- Covers the valves, electronics and cables on top of a robot's arm, which moves lengthwise at up to 2.1 m/s.
- Datum: middle of the arm's underside; x lengthwise, y across, z up. The arm is 200 mm wide and 120 high and runs from x = −985 to 635.
- Fixing: six standoffs with M5 threads, their faces at y ±138, z = 80, x = −780, −170 and 440.
- Tallest device: top at z = 180.
- Front: a separate nose with a 60 degree slope fits inside this part. Its top rear edge is at x = −933. This part carries it by four M5 screws at x = −1,090 and −975, z = 15, on both sides.
- Rear: a drive's plate begins at x = 625. Hoses and cables cross in front of it, from x = 603 on.
- Below: as the arm moves, the −y side passes over two belt wheels that don't move with it. They span y = −234 to −114, and their tops are at z = −1.5.
- On the +y side a plate (x −640 to −570) and cables (x −535 to −495, up to z = 160) pass out.
- 200 a year.

This cover is thrown back and forth with the arm, so weight counts. Bent from 2 mm 5052 sheet it weighs about 5 kg; in steel it would be 15.

The standoffs set the width: 276 mm inside, 280 outside. The roof is 205 mm up, which leaves 23 mm over the tallest device. Between sides and roof run 45 degree shoulders, 65 mm wide and high. They take four gentle bends and stiffen the long sheet.

The roof ends at x = −945, so the nose tucks about 12 mm under it. The sides run on as tongues 128 mm high, to x = −1,133 at the bottom, because the nose's screws sit out there. Their front edges follow the 60 degree slope.

On the +y side a notch from x = −655 to −470, 170 mm high, clears the plate and the cables. It is open at the bottom, so the hood lifts straight off without unplugging anything. The rear stops 25 mm short of the drive's plate and 3 mm short of the nearest hose. The sides end level with the arm's underside, 1.5 mm above the belt wheels, so they can't reach any lower.

The part in CadQuery (millimetres):

```python
"""Hood."""

import math
import cadquery as cq

CLEARANCE = {5: 5.5}

HOOD_W, HOOD_H, HOOD_SHOULDER, HOOD_T, HOOD_R, HOOD_X = 280, 205, 65, 2, 10, (-945, 600)
NOSE_TIP = -1225
NOSE_ANGLE = 60
NOSE_SCREW_Z = 15
TONGUE_H = HOOD_H - HOOD_SHOULDER - 12
TONGUE_TIP = NOSE_TIP + (HOOD_SHOULDER + 15) / math.sin(math.radians(NOSE_ANGLE))
HOOD_NOTCH = ((-655, -470), 170)  # for the plate and the cables, on the +y side
HOOD_SPACER_X, HOOD_SPACER_Z = (-780, -170, 440), 80
HOOD_SCREWS = [(x, HOOD_SPACER_Z) for x in HOOD_SPACER_X]
NOSE_SCREWS = [(x, NOSE_SCREW_Z) for x in (-1090, -975)]

hood = (
    cq.Workplane("YZ", origin=(TONGUE_TIP, 0, 0))
    .polyline([
        (HOOD_W / 2, 0),
        (HOOD_W / 2, HOOD_H - HOOD_SHOULDER),
        (HOOD_W / 2 - HOOD_SHOULDER, HOOD_H),
        (HOOD_SHOULDER - HOOD_W / 2, HOOD_H),
        (-HOOD_W / 2, HOOD_H - HOOD_SHOULDER),
        (-HOOD_W / 2, 0),
    ])
    .close()
    .extrude(HOOD_X[1] - TONGUE_TIP)
    .edges("|X and (not <Z)")
    .fillet(HOOD_R + HOOD_T)
    .faces("<Z or |X")
    .shell(-HOOD_T)
)

run = TONGUE_H / math.tan(math.radians(NOSE_ANGLE))
front = (
    cq.Workplane("XZ")
    .polyline([
        (NOSE_TIP, 0),
        (TONGUE_TIP, 0),
        (TONGUE_TIP + run, TONGUE_H),
        (HOOD_X[0], TONGUE_H),
        (HOOD_X[0], 2 * HOOD_H),
        (NOSE_TIP, 2 * HOOD_H),
    ])
    .close()
    .extrude(HOOD_W, both=True)
    .edges(cq.selectors.NearestToPointSelector((TONGUE_TIP + run, 0, TONGUE_H)))
    .fillet(30)
)

y, z = HOOD_W / 2 - (HOOD_NOTCH[1] - HOOD_H + HOOD_SHOULDER), HOOD_NOTCH[1]
notch = (
    cq.Workplane("YZ", origin=(HOOD_NOTCH[0][0], 0, 0))
    .polyline([(y - 10, 0), (HOOD_W, 0), (HOOD_W, z + 10), (y + 10, z + 10), (y - 10, z - 10)])
    .close()
    .extrude(HOOD_NOTCH[0][1] - HOOD_NOTCH[0][0])
)

holes = (
    cq.Workplane("XZ")
    .pushPoints(HOOD_SCREWS + NOSE_SCREWS)
    .circle(CLEARANCE[5] / 2)
    .extrude(HOOD_W, both=True)
)

hood = hood.cut(front)  # the sides run on over the nose
hood = hood.cut(notch).cut(holes)

result = hood
```
